Two halves of a blind-mate connector join a robot's removable base cover to its chassis. Design one bracket that serves both halves: one stands on the steel chassis, the other hangs inside the cover's plastic top, where no fastener may show outside.

Datum: mounting plane, under the connector's centre.
- Connector seat: 50.57 mm from the datum, parallel to it. That leaves the 24 mm the mated halves need.
- Connector: body 22 × 40, reaching 12 behind the seat; flange 26 × 58, with two M3 clearance holes 49 apart along its length.
- Leads turn within 30 mm behind the body and leave sideways, square to its length.
- Chassis: two M4 tapped holes, 85 apart, in line with the connector's length.

The bracket takes the push of mating whenever the cover is lowered, and the pull of parting whenever it is lifted. Indoors, dry. 240 a year.

The seat has to stand 50.57 mm off either surface, with the space under it open for leads. A hat bent from one strip does both: its legs stand at the ends of the connector, so the leads leave freely at the sides.

I use 1.9 mm S235, laser-cut, bent and zinc plated. Steel of that gauge takes 1.9 / 0.5 = 3.8 turns of M3 thread, so the connector needs no nuts in a place fingers cannot reach.

The legs are 62 mm apart inside. With the outer bend radius of 3.8 mm, the top stays flat for 58.2 mm, just enough for the 58 mm flange. The cut-out has 0.3 mm of play a side.

The feet reach 49 mm from the centre and carry 4.5 mm holes for the chassis screws. Under the cover the same feet are bonded, so nothing shows outside. Lifting the cover pulls on that bond. Each foot lies flat for 14.2 mm over the strip's 32 mm, and its leg pulls 10 mm from the middle of that flat. Even at 100 N, 50 N a foot, this gives 0.11 MPa on average and about 0.6 MPa at the inner edge; a toughened acrylic adhesive holds several on ABS.

CAD program (build123d, mm):

```python
"""Connector bracket. One stands on the chassis, and one hangs in the removable cover."""

from build123d import *

PLATE = 4.76
THIN = 1.9
WALL = 3
BOND = 0.1
CLEAR = {2.5: 2.9, 3: 3.4, 4: 4.5, 5: 5.5, 6: 6.6, 8: 9}
CHASSIS_Z = 70
BASE_TOP = 203
CHASSIS_TOP = CHASSIS_Z + PLATE
DRAWER = (22, 40, 12)
DRAWER_SCREWS = 49
DRAWER_SPAN = 24
HANGER_W, HANGER_HALF, HANGER_FOOT, HANGER_SCREW = 32, 31, 49, 42.5
HANGER_H = (BASE_TOP - WALL - BOND - CHASSIS_TOP - DRAWER_SPAN) / 2
CUT = Mode.SUBTRACT


def bent(path, t, radius):
    """Section of a bent sheet on the xy plane: path is one face of it, and the metal lies to the left."""
    path = [Vector(*p) for p in path]
    ways = [(b - a).normalized() for a, b in zip(path, path[1:])]
    lefts = [Vector(-w.Y, w.X) for w in ways]
    other = [p + (a + b) * (t / (1 + a.dot(b))) for p, a, b in zip(path, lefts[:1] + lefts, lefts + lefts[-1:])]
    with BuildSketch() as section:
        with BuildLine():
            Polyline(path + other[::-1], close=True)
        make_face()
        for k in range(1, len(path) - 1):
            inner, outer = (other[k], path[k]) if ways[k - 1].cross(ways[k]).Z > 0 else (path[k], other[k])
            for point, r in ((inner, radius), (outer, radius + t)):
                fillet(section.vertices().sort_by_distance(point)[0], r)
    return section.sketch


def hat(half, height, foot):
    return [(-foot, 0), (-half - THIN, 0), (-half - THIN, height), (half + THIN, height), (half + THIN, 0), (foot, 0)]


top = HANGER_H - THIN
with BuildPart() as bracket:
    extrude(Plane.YZ * bent(hat(HANGER_HALF - THIN, top, HANGER_FOOT), THIN, THIN), HANGER_W / 2, both=True)
    with BuildSketch(Plane.XY.offset(top)):
        RectangleRounded(DRAWER[0] + 0.6, DRAWER[1] + 0.6, 2)
        with GridLocations(0, DRAWER_SCREWS, 1, 2):
            Circle(1.5)
    extrude(amount=THIN, mode=CUT)
    with GridLocations(0, 2 * HANGER_SCREW, 1, 2):
        Hole(CLEAR[4] / 2, 10)

result = bracket.part
```
